The main beam of a container vehicle is a closed steel box. This piece stands across its inside and keeps it square where axles and guides load it. The side webs are 1,176 mm apart inside, and the keel and deck plates 610 mm, with weld beads along all four corners. Two cable trays, each 240 mm wide and 110 mm high, run through lengthwise: their floors lie 100 mm above the keel plate and their centres 320 mm either side of the middle. Cables also climb out of the trays and cross above them. When one wheel stands high, a piece beside an axle passes up to 40 kN m of twist into the box. The beam is outdoors in salt air. 720 are needed a year.

The piece has to stiffen a box and still leave most of it open. I cut it from 10 mm S355 plate by laser, 1,176 × 610 mm, and weld it to all four walls. The corners are cut off by 25 mm to pass the beam's long weld beads.

The window is 940 × 380 mm. Its lower edge is 100 mm up, so the trays rest on it, and the 30 mm corner radii begin just where the trays end. Above the trays, 270 mm stay free for crossing cables.

That leaves 118 mm of plate at each side, 130 above and 100 below. The strip below is the weakest. The twist gives a shear of 40 kN m / (2 × 1.19 × 0.63 m²) = 27 N/mm, so about 8 kN acts on that strip at half the window's width, 470 mm. With 200 mm of keel plate working as its flange, the stress is about 100 MPa.

The part in CadQuery (millimetres):

```python
"""Diaphragm."""

import cadquery as cq

DECK = 2250
KEEL = 1600
SPINE = 600  # half width
FLANGE_T = 20
WEB_T = 12
PLATE_T = 10
DUCT_W, DUCT_H, DUCT_Z = 940, 380, 1720  # cable way through the diaphragms
thickness = PLATE_T

height = DECK - KEEL - 2 * FLANGE_T
duct = (
    cq.Workplane("XY")
    .box(DUCT_W, 2 * thickness, DUCT_H)
    .edges("|Y")
    .fillet(30)
    .translate((0, 0, DUCT_Z + DUCT_H / 2 - KEEL - FLANGE_T))
)
plate = (
    cq.Workplane("XY")
    .box(2 * (SPINE - WEB_T), thickness, height, centered=(True, True, False))
    .edges("|Y")
    .chamfer(25)
    .cut(duct)
)

result = plate
```
